Core of a serving robot's column. Datum: middle of its lower end; x forward, z up.

- Stands on a plate at z = 0. Side channels clamp it with M6 cross bolts at x = ±9, z = 20 and 64, in 10 mm sleeves. A second plate holds it at z = 84.
- A cap lies on top at z = 966. Cap and lower plate each have four M6 screws at (±22, ±14).
- Front face at x = 40: tray brackets with M6 bolts at y = ±9, z = 376, 586 and 796. Each pair pulls with up to 490 N.
- Cables run inside. They enter the front at z = 68 (25 mm grommet). The stop button's leave the left side at z = 840 (20 mm grommet), the head's leave the open top through a 20 mm hole in the cap, and the camera's leave through its passage.
- A camera holder on the front at z = 260 has an 18 mm passage and M3 screws 17 mm above and below.
- Loads: 70 N m forward; 50 N sideways at z = 1,045.
- Room: y = ±33. 100 a year.

A long part with the same screw pattern at both ends and cables inside suits a hollow extrusion. I choose 80 x 40 mm in 6063-T6, sawn to 966 mm.

The front and rear walls are 7 mm thick, so an M6 bracket bolt gets seven turns without a nut inside. Each bolt pulls with only 245 N. The side walls need no threads and are 3 mm.

Four ports run the whole length at (±22, ±14). Their 5 mm bores are already the core size for M6, so both ends only need tapping, 20 mm deep.

Forward bending is mild: 70 N m on 25,000 mm³ is about 3 MPa in the plain section. Sideways it is softer, but 50 N at the head still moves it only about 1 mm above the second plate.

The cross holes are 10.2 mm, so the sleeves slide through. The grommet, camera and bracket holes are drilled in one jig.

CAD program (CadQuery, mm):

```python
"""Spine. An extrusion with four screw ports; the cable trunk runs inside it.

Here its lower end lies at z = 20, so all heights are 20 mm more than in the brief.
"""

import math

import cadquery as cq

CLEARANCE = 12
PLATE_Z = CLEARANCE
PLATE_T = 8
FLOOR = PLATE_Z + PLATE_T
COLUMN_TOP = 996
PLAY = 0.2
BASE_CAMERA_Z = 280
HOLDER_SCREW = 17
HOLDER_HOLE = 18
TRAY_Z, TRAY_PITCH = 410, 210
TRAYS = [TRAY_Z + k * TRAY_PITCH for k in range(3)]
BRACKET_BOLT = (9, -14)
SPINE_L, SPINE_W, SPINE_SIDE, SPINE_FRONT, SPINE_R = 80, 40, 3, 7, 3
PORT, PORT_BOSS, PORT_THREAD = (22, 14), 11, 20
TRUNK_Z = 88
TRUNK_HOLE = 25
SHOE_BOLT_X = 9
SHOE_BOLT_Z = (40, 84)
SLEEVE_D = 10
CAP_T = 10  # the column ends in a separate cap
SPINE_TOP = COLUMN_TOP - CAP_T
STOP_LEAD_Z = 860
STOP_LEAD_HOLE = 20
PITCH = {3: 0.5, 4: 0.7, 5: 0.8, 6: 1}
SIDES = (1, -1)


def four(x, y):
    return [(x, y), (-x, y), (-x, -y), (x, -y)]


SHOE_BOLTS = [(side * SHOE_BOLT_X, z) for z in SHOE_BOLT_Z for side in SIDES]
HOLDER_SCREWS = [BASE_CAMERA_Z + side * HOLDER_SCREW for side in SIDES]


def spine_void():
    """The hollow of the extrusion, which runs around the four port bosses."""
    x, y = SPINE_L / 2 - SPINE_FRONT, SPINE_W / 2 - SPINE_SIDE
    px, py = PORT
    r = PORT_BOSS / 2
    half = math.sqrt(r**2 - (y - py) ** 2)  # half the boss width at the side wall
    return (
        cq.Workplane("XY", origin=(0, 0, FLOOR))
        .moveTo(-x, y)
        .lineTo(-px - half, y)
        .threePointArc((-px, py - r), (-px + half, y))
        .lineTo(px - half, y)
        .threePointArc((px, py - r), (px + half, y))
        .lineTo(x, y)
        .lineTo(x, -y)
        .lineTo(px + half, -y)
        .threePointArc((px, r - py), (px - half, -y))
        .lineTo(-px + half, -y)
        .threePointArc((-px, r - py), (-px - half, -y))
        .lineTo(-x, -y)
        .close()
        .extrude(SPINE_TOP - FLOOR)
        .edges("|Z")
        .fillet(1.5)
    )


SPINE_BOLTS = [(side * BRACKET_BOLT[0], z + BRACKET_BOLT[1]) for z in TRAYS for side in SIDES]

bottom = cq.Workplane("XY", origin=(0, 0, FLOOR))
top = cq.Workplane("XY", origin=(0, 0, SPINE_TOP))
front = cq.Workplane("YZ", origin=(SPINE_L / 2, 0, 0))
left = cq.Workplane("XZ", origin=(0, SPINE_W / 2, 0))

result = (
    bottom.rect(SPINE_L, SPINE_W)
    .extrude(SPINE_TOP - FLOOR)
    .edges("|Z")
    .fillet(SPINE_R)
    .cut(spine_void())
    # screw ports
    .copyWorkplane(bottom)
    .pushPoints(four(*PORT))
    .circle((6 - PITCH[6]) / 2)
    .cutBlind(SPINE_TOP - FLOOR)
    .copyWorkplane(bottom)
    .pushPoints(four(*PORT))
    .circle(6 / 2)
    .cutBlind(PORT_THREAD)
    .copyWorkplane(top)
    .pushPoints(four(*PORT))
    .circle(6 / 2)
    .cutBlind(-PORT_THREAD)
    # shoe bolts
    .copyWorkplane(left)
    .pushPoints(SHOE_BOLTS)
    .circle((SLEEVE_D + PLAY) / 2)
    .cutBlind(SPINE_W)
    # cable trunk
    .copyWorkplane(front)
    .pushPoints([(0, TRUNK_Z)])
    .circle(TRUNK_HOLE / 2)
    .cutBlind(-SPINE_FRONT)
    # tray brackets
    .copyWorkplane(front)
    .pushPoints(SPINE_BOLTS)
    .circle(6 / 2)
    .cutBlind(-SPINE_FRONT)
    # stop lead
    .copyWorkplane(left)
    .pushPoints([(0, STOP_LEAD_Z)])
    .circle(STOP_LEAD_HOLE / 2)
    .cutBlind(SPINE_SIDE)
    # base camera holder
    .copyWorkplane(front)
    .pushPoints([(0, BASE_CAMERA_Z)])
    .circle(HOLDER_HOLE / 2)
    .cutBlind(-SPINE_FRONT)
    .copyWorkplane(front)
    .pushPoints([(0, z) for z in HOLDER_SCREWS])
    .circle(3 / 2)
    .cutBlind(-SPINE_FRONT)
)
```
